This is the turning platform of a small hollow rotary unit; samples of up to 5 kg bolt to it. Datum: underside of the housing, on the axis; mm.
- Sample plates: six M4 on a 62 circle, 52 boss up to 8 high; top face at height 37.
- Clear hole: at least 20.
- Crossed-roller bearing, bore 50, at height 12–20; its inner ring is 57.4 outside and may be 0.12 narrow.
- Housing: lip bored 60 at height 20–23.
- Ring gear: bore 35, height 1–12, fixed upward by six M3 on a 43 circle. It must run true and also clamp the bearing's inner ring.
- Lip seal for a 30 shaft, lip 1 below the datum, entered from above; free space ends 6 below.
- Home flag: flat seat 34.4 from the axis, two M2.5 threads 6 apart at height 28.
- Peak torque 6.2 N m; handled daily, bare-handed.
- 100 a year.

Bearing, gear and seal must all run on one axis, so this is a lathe part, with only the flat and the threads milled afterwards. I choose 303 stainless: it machines well, and both the seal's land and the handled top can stay bare metal, with no coating to wear through.

From below, a cone from 27 to 30 opens the seal lip. Then come the 30 land, the gear seat at 35.01, a light press so that the gear runs true, and the 50 bearing seat. That seat ends 0.4 short of the ring, so the gear always clamps the ring, even a narrow one. The shoulder above is 56, inside the ring's 57.4.

A 59 collar leaves a 0.5 gap in the housing's lip. The rim is 70, with 0.5 of air over the housing. The recess is 52 and 10 deep for the boss. The bore is 22, which leaves a 4 wall at the seal.

CAD program (FreeCAD, mm):

```python
"""Table."""

import math
import FreeCAD as App
import Part
from FreeCAD import Vector

EDGE = 0.5  # edge chamfers and lead-ins
CLAMP_GAP = 0.4  # under a cap or hub that clamps a bearing, whose rings may each be 0.12 narrow
ROTARY_FLANGE_T = 12
ROLLER_BORE = 50
ROLLER_W = 8
INNER_SEAT_AT = ROTARY_FLANGE_T + CLAMP_GAP
TABLE_D, TABLE_UNDER, TABLE_TOP, TABLE_RECESS_D, TABLE_PCD = 70, 23.5, 37, 52, 62
TABLE_RECESS_H, TABLE_BORE, TABLE_NECK_D, TABLE_GAP_D, TABLE_TAIL = 10, 22, 56, 59, -5.5  # the bore is the unit's clear hole
TABLE_FLAT = 34.4  # seat of the home flag
GEAR_UNDER = 1
GEAR_BORE = 35
GEAR_PCD = 43
GEAR_SEAT_D = GEAR_BORE + 0.01  # k6, so that the gear runs true
SEAL_BORE = 30
SEAL_CONE_D, SEAL_CONE_L = 27, 3.5  # leads the table's tail through the lip
HOME_FLAG_TOP = 34.5
HOME_FLAG_HOLE = 6.5
HOME_FLAG_HOLES = 6
PITCH = {2: 0.4, 2.5: 0.45, 3: 0.5, 4: 0.7, 5: 0.8, 6: 1}
X = Vector(1, 0, 0)
Z = Vector(0, 0, 1)


def tapped(size, at, way, thread):
    """Tapped holes; a blind one is drilled two pitches deeper."""
    d, depth = round(size - PITCH[size], 2), thread + 2 * PITCH[size]
    return [Part.makeCylinder(size / 2, thread, p, way).fuse(Part.makeCylinder(d / 2, depth, p, way)) for p in at]


def turned(*outline):
    """A half section of (diameter, z) corners; a third number chamfers that corner."""
    corners, points = [Vector(p[0] / 2, 0, p[1]) for p in outline], []
    for k, (p, c) in enumerate(zip(outline, corners)):
        beside = corners[k - 1], corners[(k + 1) % len(corners)]
        points += [c + (n - c).normalize() * p[2] for n in beside] if len(p) > 2 else [c]
    return Part.Face(Part.makePolygon(points + [points[0]]))


def pair(apart, middle=0):
    return [middle - apart / 2, middle + apart / 2]


def ring(d, angles, z):
    return [Vector(d / 2 * math.cos(math.radians(a)), d / 2 * math.sin(math.radians(a)), z) for a in angles]


SIX = range(30, 360, 60)
TABLE_HOLES = dict(
    top=tapped(4, ring(TABLE_PCD, SIX, TABLE_TOP), -Z, 8),  # work holding
    gear=tapped(3, ring(GEAR_PCD, SIX, INNER_SEAT_AT), Z, 6),  # ring gear
    flag=tapped(2.5, [Vector(TABLE_FLAT, y, HOME_FLAG_TOP - HOME_FLAG_HOLE) for y in pair(HOME_FLAG_HOLES)], -X, 4.5),  # home flag
)
TABLE_STEPS = [(SEAL_CONE_D, TABLE_TAIL), (SEAL_BORE, TABLE_TAIL + SEAL_CONE_L), (SEAL_BORE, GEAR_UNDER), (GEAR_SEAT_D, GEAR_UNDER, EDGE),
               (GEAR_SEAT_D, INNER_SEAT_AT), (ROLLER_BORE, INNER_SEAT_AT, EDGE), (ROLLER_BORE, ROTARY_FLANGE_T + ROLLER_W),
               (TABLE_NECK_D, ROTARY_FLANGE_T + ROLLER_W), (TABLE_GAP_D, ROTARY_FLANGE_T + ROLLER_W + 1.5), (TABLE_GAP_D, TABLE_UNDER), (TABLE_D, TABLE_UNDER, EDGE)]


def make_table():
    floor = TABLE_TOP - TABLE_RECESS_H
    section = turned(*TABLE_STEPS, (TABLE_D, TABLE_TOP, EDGE), (TABLE_RECESS_D, TABLE_TOP, EDGE), (TABLE_RECESS_D, floor), (TABLE_BORE, floor, EDGE), (TABLE_BORE, TABLE_TAIL, EDGE))
    table = section.revolve(Vector(0, 0, 0), Z, 360)
    table = table.cut(Part.makeBox(TABLE_D, TABLE_D, TABLE_TOP, Vector(TABLE_FLAT, -TABLE_D / 2, 0)))
    for holes in TABLE_HOLES.values():
        table = table.cut(holes)
    return table.removeSplitter()


result = make_table()
Part.show(result)
```
